- This plate lies behind the pivot of pruning shears, on the fixed handle. It keeps the pivot bolt from turning and gives the thumb lock something to push on.
- Datum: pivot axis, seen from the front, y toward the jaws.
- Bolt: a 6.2 mm square, its corners rounded to a 1.7 mm radius. A disc spring 12.5 mm across presses on the plate's rear with 155 N.
- Fixing: one M4 screw at (-25.4, -9.2). Hole spacing varies a little, but the plate's angle must not.
- Lock lever: 2 mm thick, in the plate's own plane. Locked, its axle is at (-0.9, -23.0) and its nose points along 53 degrees. The nose ends 18.2 mm from the axle with a 2 mm radius; the flanks widen 13.7 degrees a side.
- It swings in anticlockwise, must stay in by itself, and pushes with 160 N.
- Released, the lever passes 15 mm from the pivot.
- 200,000 a year, outdoors.

The nose bears on a thin edge with 160 N, again and again, so the plate is 2 mm C45 sheet, blanked, hardened and blackened.

Its rim has a radius of 14 mm, 1 mm clear of the released lever. A notch takes the nose. The ear at its end has a face sloped 3 degrees, so the nose passes a tight point and the load then holds it in. The side of the notch follows the lever's flank and stops it there.

A tapering tail reaches the screw. The lock's push turns the plate with about 2.1 Nm, or 78 N at the screw, 27 mm out. The eye there is 4.1 mm wide, which fixes the angle, and 0.5 mm longer along the line to the pivot, to take up hole spacing. The square hole is 6.3 mm, 0.1 mm over the bolt. Square and eye are pierced together, so their positions agree.

CAD program (OpenSCAD, mm):

```openscad
// Rear plate.

$fn = 96;

LOCKED = 46;
SQUARE = 6.2;  // keys the bolt to the rear plate
SQUARE_R = 1.7;
SQUARE_PLAY = 0.1;
SHEET = 2;
RIM_R = 14;
TAIL_W = 13;
EYE_R = 4.8;
EYE_W = 4.1;  // close on the screw and long toward the pivot: it fixes the notch's angle
EYE_SLOT = 0.5;
SCREW_R = 27;
SCREW_ANGLE = 200;
LOCK_AT = [15.9, -16.6];
LOCK_ANGLE = 192;
LOCK_SWING = 87;  // the lever's swing, from released to the side of the rear plate's notch
HUB_R = 6;
NOSE_L = 18.2;  // the round nose draws the grips shut, and stops so many degrees past centre
NOSE_R = 2;
NOSE_PLAY = 0.05;
PAST = 3;
EAR_H = 2.5;  // the rear plate's ear and its back, along the locked lever
EAR = [[-NOSE_L - 6.5, 1.5, 6], [-NOSE_L - 12.5, -8, 0]];

function polar(r, angle) = r * [cos(angle), sin(angle)];

NOSE_TAPER = atan2(HUB_R, NOSE_L - NOSE_R) - asin(NOSE_R / norm([HUB_R, NOSE_L - NOSE_R]));

function heading(from, to) = atan2(to[1] - from[1], to[0] - from[0]);

// The arc that rounds corner b, on the way from a to c.
function fillet(a, b, c) =
    let (
        start = heading(a, b),
        turn = (heading(b, c) - start + 360) % 360,
        radius = b[2],
        centre = [b[0], b[1]] + polar(radius / cos(turn / 2), start + turn / 2 + 90),
        steps = ceil($fn * turn / 360)
    )
    [for (k = [0:steps]) centre + polar(radius, start - 90 + turn * k / steps)];

// A convex outline from counterclockwise corners, each [x, y, radius].
module outline(corners) {
    n = len(corners);
    polygon([
        for (i = [0:n - 1])
            each corners[i][2] > 0
                ? fillet(corners[(i + n - 1) % n], corners[i], corners[(i + 1) % n])
                : [[corners[i][0], corners[i][1]]]
    ]);
}

// An arm from the pivot to the eye for the M4 screw, along x.
module tail(width) {
    outline([
        [0, -width / 2, 0],
        [SCREW_R + EYE_R, -EYE_R, EYE_R - 0.3],
        [SCREW_R + EYE_R, EYE_R, EYE_R - 0.3],
        [0, width / 2, 0]
    ]);
}

function seat(y, radius) = [y * tan(PAST) - (NOSE_L + NOSE_PLAY) / cos(PAST), y, radius];

module locked() {
    rotate(-LOCKED)
        translate(LOCK_AT)
            rotate(LOCK_ANGLE + LOCK_SWING)
                children();
}

module ear() {
    outline(concat([seat(-HUB_R, 0), seat(EAR_H, 1)], EAR));
}

module notch() {
    flank = -HUB_R - seat(-NOSE_R, 0)[0] * tan(NOSE_TAPER);
    outline([[0, -HUB_R, 0], [0, RIM_R, 0], seat(RIM_R, 0), seat(flank, 1)]);
}

module square_hole() {
    offset(r = SQUARE_R)
        square(SQUARE + SQUARE_PLAY - 2 * SQUARE_R, center = true);
}

// The lock's nose bears end on against the ear, and its flank stops on the side of the notch.
module rear_plate_blank() {
    difference() {
        union() {
            circle(r = RIM_R);
            rotate(SCREW_ANGLE) tail(TAIL_W);
            locked() ear();
        }
        locked() notch();
        square_hole();
    }
}

module eye() {
    rotate(SCREW_ANGLE)
        hull()
            for (side = [-1, 1])
                translate([SCREW_R + side * EYE_SLOT / 2, 0])
                    circle(d = EYE_W);
}

linear_extrude(height = SHEET)
    difference() {
        rear_plate_blank();
        eye();
    }
```
